Sheet fed into our hand shear has to lie square to the blades. A guide at each end of the table does that, with 2,020 mm clear between the two. Both ends should take the same part: 600 a year.

The guide lies against the flat end of the bed, 1,010 mm from the middle. Positions are forward of the cut and down from the table's top. An M8 screw enters the bed at 45 forward, 16 down. An M10 stud enters at 100 forward, 16 down; its 20 mm shoulder bears on the guide's outer face and the hold-down pivots on its head. The bed's end isn't machined, so squareness must be adjustable.

Room: the bed's rear wall reaches 22 forward, and a plate lies 46 down. The sheet is up to 0.8 mm thick and rests on arms that reach 310 forward. Allow a sideways push of 100 N by hand at the guide's front end.

S235 plate of 10 mm, laser-cut, drilled and painted, is enough for a straight edge that only meets a hand-pushed sheet. With plain holes and no countersinks the same piece fits either end.

The guide is 305 mm long, from 30 to 335 mm in front of the cut, so it catches the sheet before the arms do. Its top stands 4 mm above the table, five times the thickest sheet. It is 40 mm deep at the rear, where the fixings are, and narrows to 20 and then 16 mm toward the front, where it has only the push to carry.

The weakest section is at the stud's hole, where about 19 mm of height is left: 100 x 235 / (19.3 x 10² / 6) = 73 N/mm2. The holes are 9 and 11 mm. Shims between guide and bed set it square to the cut. The front corners are rounded to 7 mm.

The part in CadQuery (millimetres):

```python
"""Side guide. A tapered plate on the bed's end, shimmed square to the cut; the origin is on the hold-down's pivot.
The y values in the constants count from a line 15 behind the cut, and forward is negative."""

import cadquery as cq

CORNER_R = 4
BLOCK_Y = -45
GUIDE_T, GUIDE_RISE, GUIDE_R = 10, 4, 7  # the side guides stand above the table and square the sheet
GUIDE_DEPTHS = ((BLOCK_Y, 40), (-190, 20), (-350, 16))  # y and depth at the root, the knee and the tip
GUIDE_SCREW_Y = -60
PIVOT_Y = -115
PIVOT_DROP = 16
STUD_THREAD = 10
CLEAR = {6: 6.6, 8: 9, 10: 11, 12: 13.5}
GUIDE_FIXINGS = ((GUIDE_SCREW_Y, 8), (PIVOT_Y, STUD_THREAD))  # y and thread of the screw and the stud that hold a side guide

top = PIVOT_DROP + GUIDE_RISE
root, knee, tip = [(y - PIVOT_Y, top - depth) for y, depth in GUIDE_DEPTHS]
guide = (
    cq.Workplane("YZ")
    .polyline([tip, knee, root, (root[0], top), (tip[0], top)])
    .close()
    .extrude(GUIDE_T / 2, both=True)
    .edges("|X").edges("<Y").fillet(GUIDE_R)
    .edges("|X").edges(">Y").fillet(CORNER_R)
)
for y, d in GUIDE_FIXINGS:
    guide = guide.cut(
        cq.Workplane("YZ").center(y - PIVOT_Y, 0).circle(CLEAR[d] / 2).extrude(GUIDE_T, both=True)
    )

result = guide
```
